- Fixes a soft lithium pouch cell to the floor of its hard plastic case, so that it can't shake about when the toy falls 1 m.
- Cell: 40 x 20 x 7.5 mm, 12.5 g. Its long edges are rounded to 1.5 mm.
- Case: flat floor; 8.45 mm from the floor to the underside of the lid.
- The cell swells a little with age and must not be pinched when it does.
- Nothing sharp or hard may press on the pouch.
- The case is welded shut afterwards, so the cell is never taken out again.
- Made at 100,000 a year.

Cell and case leave 8.45 - 7.5 = 0.95 mm of height, to be shared between a cushion and room for swelling. I give 0.5 mm to the pad and keep 0.45 mm free above the cell.

It is PU foam with adhesive on both sides: it sticks to the case floor, and the cell is pressed on to it. Glue alone would hold too, but it sets hard, takes time to cure and gives no cushion.

The pouch is flat only over 20 - 2 x 1.5 = 17 mm of its width, so the pad is 17 mm wide. Any wider, and its edges would carry nothing. Its length of 37 mm stays 1.5 mm inside each end of the cell, so small errors in placing don't leave adhesive exposed. The corners are rounded to 1.5 mm, and the pad is die cut from sheet.

The model, in OpenSCAD:

```openscad
// Cell pad. Foam, adhesive on both sides, on which the cell lies in its case

$fn = 96;

foam_corner = 1.5;
cell_pad_size = [37, 17, 0.5];

module rounded_rectangle(size, r) {
    offset(r = r)
        square([size[0] - 2 * r, size[1] - 2 * r], center = true);
}

linear_extrude(height = cell_pad_size[2])
    rounded_rectangle(cell_pad_size, foam_corner);
```
